Job: the fixed end stop for a robot's swivel axis. A cast dog on the turning part hits it through a urethane sleeve.

Heights are from the foot of the iron base; the stop stands upright, 180 mm from the swivel axis.
- Base floor: blind 16 mm hole, mouth at 24 mm, bottom at 7.
- Base roof: 25 mm through hole from 119 to 131 mm.
- Sleeve: 20 mm bore, 22 mm long, to sit from 165 to 187 mm, where the dog strikes.

The drive can lean on the stop with 1,029 N m again and again, without leaving a mark. Once in its life a runaway may bring 510 J. The stop may then be ruined, but it must not snap, must not load the dog with more than 40 kN, and must come out upward. Damp, dusty air. We build 1,200 robots a year.

Two load cases pull apart: stay elastic at 1,029 / 0.18 = 5.7 kN, and swallow 510 J once. A hardened pin would do the first and snap in the second. Soft, normalised S355 does both.

The sleeve's middle is 45 mm above the roof, where the bar bends most. At 24.9 mm diameter the working stress is 5,700 x 45 / 1,516 = 170 MPa, half of yield. S355 of this thickness yields at 345 MPa, so in the runaway the section yields through at 345 x 24.9³ / 6 = 0.89 kN m, about 20 kN at the dog, rising as the steel hardens. Absorbing 510 J takes 510 / 888 = 0.57 rad at most, a bend of some 33°. The final force is to be tested against the 40 kN.

It is turned from bar in three steps that fall in from above: a 15.9 mm spigot whose shoulder stands on the floor, the body, and a 19.98 mm end whose shoulder carries the sleeve. Chamfers lead each step in. Zinc plating keeps off rust.

The part in OpenSCAD (millimetres):

```openscad
// Stop bar.

$fn = 96;

LEAD = 0.5;
GLUED = 0.02;  // play of the top end in the sleeve, which is glued on
CHAMFER = 1;

BASE_TOP = 165;
BUFFER_HIGH = 22;
STOP_PIN = 20;
STOP_BAR = 25;
STOP_SPIGOT = 16;
STOP_PLAY = 0.1;
STOP_BOTTOM = 8;
STOP_FLOOR = 24;

module stop_bar() {
    spigot = (STOP_SPIGOT - STOP_PLAY) / 2;
    bar = (STOP_BAR - STOP_PLAY) / 2;
    pin = (STOP_PIN - GLUED) / 2;
    top = BASE_TOP + BUFFER_HIGH;

    rotate_extrude()
        polygon([
            [0, STOP_BOTTOM],
            [spigot - CHAMFER, STOP_BOTTOM],
            [spigot, STOP_BOTTOM + CHAMFER],
            [spigot, STOP_FLOOR],
            [bar - CHAMFER, STOP_FLOOR],
            [bar, STOP_FLOOR + CHAMFER],
            [bar, BASE_TOP - LEAD],
            [bar - LEAD, BASE_TOP],
            [pin, BASE_TOP],
            [pin, top - CHAMFER],
            [pin - CHAMFER, top],
            [0, top]
        ]);
}

stop_bar();
```
